A robot's column slides sideways along a beam, driven by a pinion on a rack. This part holds the upright gearhead to the column's back and shuts in the pinion, so that no finger gets to the mesh.

Heights count from the beam's top, distances backward from the column's back face.
- The beam's top begins 28 mm back.
- Rack: 17 x 17, on a 5 mm pad, so 5 to 22 high. Its teeth face the column, with their tips 37 back. It runs past on both sides.
- Pinion: 20 teeth, module 1.5, 15 wide, from 7 high. Its axis is 23.5 back.
- Gearhead: face at 33, pointing down; pilot 35 x 5.5; flange 42 square and 7 thick, four holes for M3 on 50, at 45°.
- A rail block fills the gap between column and beam below this part, up to 2 high.
- The column's wall is 5 mm thick and open inside for a key. Its back is skimmed 0.5 mm deep where this part sits.

The pinion pushes with 300 N at most. Leaves and dust fall in. We build 100 a year.

The mesh sets the accuracy here: face and bore must be true to each other, so it is one block of 6061, 54 wide, 46.5 deep and 30 high, with its top, the bore and the face toward the column milled in one clamping from above. The rebate is then cut from below, and the M5 holes from the column's side. Its underside clears the beam by 3 mm.

A 35.05 mm bore runs right through. At the top it centres the gearhead, and lower down it houses the pinion, whose tips are 33 mm across. A rebate along the back, 21 mm high, lets the rack pass with 2 mm to spare. The bore breaks into this rebate, where the rack fills most of the opening. Below, the rail block lies 1 mm under the bore's mouth.

Above the rebate 9 mm of metal is left, and the two rear M3 screws of the gearhead hold in all of it. Two M5 screws come from inside the column, 40 mm apart. 300 N acting 38.5 mm behind the column makes 11.6 N m, or about 290 N a screw. Powder coat keeps off the damp. At some 0.07 mm thick it would close the bore to 34.9 mm, too tight for the pilot, so the bore, the top, the face toward the column and all threads are masked.

The model, in build123d:

```python
"""Traverse mount.

z counts up from the floor, with the beam's top at 1060. y = 0 is the column's back face, and +y points into the column; x = 0 is the column's middle.
"""

import math
from collections import namedtuple
from build123d import *

LEAD_IN = 0.5  # the chamfer at a seat's mouth
BULKHEAD_Y = 440
BEAM_Z = 970
BEAM_H = 90
BEAM_T = 30
BLOCK_H = 28
SKIM = 0.5
MODULE = 1.5
PINION_TEETH = 20
PINION_W = 15
RACK_SIDE = 17
RACK_PAD = 5
RACK_BACK, RACK_Z = BULKHEAD_Y - 4, BEAM_Z + BEAM_H + RACK_PAD  # its teeth point sideways, toward the column, so that litter falls through
PINION_R = MODULE * PINION_TEETH / 2
GEARHEAD = (42, 7)
GEARHEAD_PILOT = (35, 5.5)
GEARHEAD_PCD = 50
GEARHEAD_SHAFT = (13, 26)
PINION_Z = RACK_Z + RACK_SIDE - PINION_W
GEARHEAD_Z = PINION_Z + GEARHEAD_SHAFT[1]
COLUMN_Y = BULKHEAD_Y - BEAM_T - BLOCK_H
COLUMN_W = 160
COLUMN_WALL = 5
PINION_OUT = RACK_BACK - RACK_SIDE + MODULE - PINION_R - COLUMN_Y  # from the column's back to the pinion's axis
LIFT_MOTOR_X = -44
TRAVERSE_SEAT = GEARHEAD_PILOT[0] + 0.05
Y = Vector(0, 1, 0)
Z = Vector(0, 0, 1)
UP = (Align.CENTER, Align.CENTER, Align.MIN)
DOWN = (Align.CENTER, Align.CENTER, Align.MAX)
PITCH = {2.5: 0.45, 3: 0.5, 4: 0.7, 5: 0.8, 6: 1, 8: 1.25, 10: 1.5, 12: 1.75}
Row = namedtuple("Row", "kind d length out points")


def ring(pcd, count, z, start=0, about=(0, 0)):
    turns = [math.radians(start + 360 * k / count) for k in range(count)]
    return [(about[0] + pcd / 2 * math.cos(a), about[1] + pcd / 2 * math.sin(a), z) for a in turns]


TRAVERSE_SCREWS = Row("Cap screw", 3, 16, Z, ring(GEARHEAD_PCD, 4, GEARHEAD_Z + GEARHEAD[1], 45, (LIFT_MOTOR_X, -PINION_OUT)))
TRAVERSE_MOUNT_SCREWS = Row("Cap screw", 5, 14, Y, [(LIFT_MOTOR_X + s * 20, COLUMN_WALL, PINION_Z + 6) for s in (1, -1)])


def seats(row, depth=0):
    return [Plane(Vector(p) - row.out * depth, z_dir=row.out).location for p in row.points]


def bore(row, d, start, end):
    """A round hole under each fastener of the row, between two depths below its head."""
    with Locations(*seats(row, start)):
        Cylinder(d / 2, end - start, align=DOWN, mode=Mode.SUBTRACT)


def drilled(d, depth, at=0):
    """A drilled hole with its point, down from each place of the open Locations."""
    with Locations((0, 0, -at)):
        Cylinder(d / 2, depth, align=DOWN, mode=Mode.SUBTRACT)
    with Locations((0, 0, -at - depth)):
        Cone(0, d / 2, d / 2 / math.tan(math.radians(59)), align=DOWN, mode=Mode.SUBTRACT)


def tap_blind(*rows):
    """Threaded two pitches past the screw's tip, and drilled two and a half deeper."""
    for row in rows:
        pitch = PITCH[row.d]
        depth = math.ceil(row.length + 2 * pitch)
        bore(row, row.d, 0, depth)
        with Locations(*seats(row)):
            drilled(round(row.d - pitch + 0.01, 1), math.ceil(2.5 * pitch), depth)


def block(x0, x1, y0, y1, z0, z1, mode=Mode.ADD):
    with Locations((min(x0, x1), min(y0, y1), min(z0, z1))):
        Box(abs(x1 - x0), abs(y1 - y0), abs(z1 - z0), align=Align.MIN, mode=mode)


def disc(d, z0, z1, mode=Mode.ADD, at=(0, 0)):
    with Locations((*at, z0)):
        Cylinder(d / 2, z1 - z0, align=UP, mode=mode)


def seat_bore(d, mouth, floor, at=(0, 0)):
    """A bore with a lead-in at its mouth."""
    way = math.copysign(LEAD_IN, floor - mouth)
    disc(d, min(mouth, floor), max(mouth, floor), Mode.SUBTRACT, at)
    with Locations(Plane((*at, mouth), z_dir=Z * way)):
        Cone(d / 2 + LEAD_IN, d / 2, LEAD_IN, align=UP, mode=Mode.SUBTRACT)


TRAVERSE_MOUNT, TRAVERSE_MOUNT_Z = (54, 46), BEAM_Z + BEAM_H + 3
REBATE_Y, REBATE_Z = RACK_SIDE + 2 + COLUMN_Y - RACK_BACK, RACK_Z + RACK_SIDE + 2  # the rack runs through it


def traverse_mount_outline():
    with BuildSketch() as outline, Locations((LIFT_MOTOR_X, (SKIM - TRAVERSE_MOUNT[1]) / 2)):
        RectangleRounded(TRAVERSE_MOUNT[0], TRAVERSE_MOUNT[1] + SKIM, 2)
    return outline.sketch


with BuildPart() as mount:
    extrude(Pos(0, 0, TRAVERSE_MOUNT_Z) * traverse_mount_outline(), GEARHEAD_Z - TRAVERSE_MOUNT_Z)
    seat_bore(TRAVERSE_SEAT, GEARHEAD_Z, TRAVERSE_MOUNT_Z, (LIFT_MOTOR_X, -PINION_OUT))
    block(-COLUMN_W, 0, -TRAVERSE_MOUNT[1], REBATE_Y, TRAVERSE_MOUNT_Z, REBATE_Z, Mode.SUBTRACT)
    tap_blind(TRAVERSE_SCREWS, TRAVERSE_MOUNT_SCREWS)

result = mount.part
```
